A sheet-metal connector box stands off the milled flat of an actuator's iron base, on two of these parts. They also earth the box.

- Base: an M4 thread, 9.5 deep, square to the flat.
- Box: 0.8 sheet; the outside of its face is 36.5 from the flat. The box's open edge must just reach the flat.
- One M2.5 screw, 6.7 long under its washers, holds the face to each part.
- The box's side wall runs 3.45 from the screw's axis, and meets the face in a bend of 0.8 inside radius.
- The part may stop at any angle when it is tight.
- It takes the push and pull of plugs by hand, and must stay put when the box screw is undone.

3,000 a year.

Hexagon bar gives a spanner its grip with no milling. Across flats it is 5.5, so a corner is at 3.18 and clears the side wall by 0.27 at any angle. Brass C360 turns freely and conducts well between box and base.

The body is 35.7 long, the 36.5 of the box less its 0.8 sheet. The bend begins 2.65 from the axis, so a 0.7 chamfer brings the corners in to 2.48 at the end.

The M4 stud is turned on one end, 8 long. A relief of 3 diameter and 1.5 length at its root lets the body's face seat on the flat. The other end is tapped M2.5, 8 deep, where the screw reaches 5.9. The thicker stud can be tightened harder than the box screw, so it stays when that is undone.

CAD program (build123d, mm):

```python
"""Box post. Its chamfer clears the box's bend, however the hexagon stands when it is tight."""

from math import cos, radians, tan
from build123d import *

PITCH = {2.5: 0.45, 3: 0.5, 4: 0.7, 5: 0.8, 8: 1.25, 10: 1.5}
FLAT_Y = 127
DRILLED = {2.5: 10, 3: 11, 4: 12, 5: 16, 8: 20, 10: 25}  # full-diameter depth of a blind tapped hole
TAPPED = {2.5: 8, 3: 8.5, 4: 9.5, 5: 12.5, 8: 16, 10: 20}
BOX_FACE = 163.5
BOX_T = 0.8
BOX_DEPTH = BOX_FACE - FLAT_Y
POST_AF, POST_STUD_D, POST_STUD, POST_L = 5.5, 4, 8, BOX_DEPTH - BOX_T
POST_RELIEF_D, POST_RELIEF_L, POST_CHAMFER = 3, 1.5, 0.7


def outline(corners, plane=Plane.XY):
    """A closed sketch through the corners, each with its chamfer or radius."""
    with BuildSketch(plane) as sketch:
        with BuildLine():
            Polyline(*[corner[:2] for corner in corners], close=True)
        make_face()
        for x, y, *edge in corners:
            if edge:
                vertex = sketch.vertices().sort_by_distance((x, y, 0))[0]
                (chamfer if edge[0][0] == "C" else fillet)(vertex, float(edge[0][1:]))
    return sketch.sketch


def half_section(corners):
    return outline(corners, Plane.XZ)


def blind_hole(d, depth=None):
    """A countersunk blind hole below Z = 0 that ends in the drill's point; a thread is drawn at its major diameter."""
    core, depth = (d, depth) if depth else (d - PITCH[d], DRILLED[d])
    mouth = 0.4 if d >= 8 else 0.15
    wall = [(d / 2, -depth)] if core == d else [(d / 2, -TAPPED[d]), (core / 2, -TAPPED[d]), (core / 2, -depth)]
    with BuildPart() as hole:
        revolve(half_section([(0, 0), (d / 2 + mouth, 0), (d / 2, -mouth), *wall, (0, -depth - core / 2 * tan(radians(20)))]), Axis.Z)
    return hole.part


POST_CORNER = POST_AF / 2 / cos(radians(30))

hole, neck, stud = blind_hole(2.5), POST_RELIEF_D / 2, POST_STUD_D / 2
with BuildPart() as post:
    with BuildSketch():
        RegularPolygon(POST_AF / 2, 6, major_radius=False)
    extrude(amount=POST_L)
    revolve(half_section([(POST_CORNER - POST_CHAMFER, POST_L), (POST_CORNER + 1, POST_L), (POST_CORNER + 1, POST_L - POST_CHAMFER - 1)]), Axis.Z, mode=Mode.SUBTRACT)
    revolve(half_section([(0, 0), (neck, 0), (neck, -POST_RELIEF_L), (stud, -POST_RELIEF_L), (stud, -POST_STUD, "C0.5"), (0, -POST_STUD)]), Axis.Z)
    with Locations((0, 0, POST_L)):
        add(hole, mode=Mode.SUBTRACT)

result = post.part
```
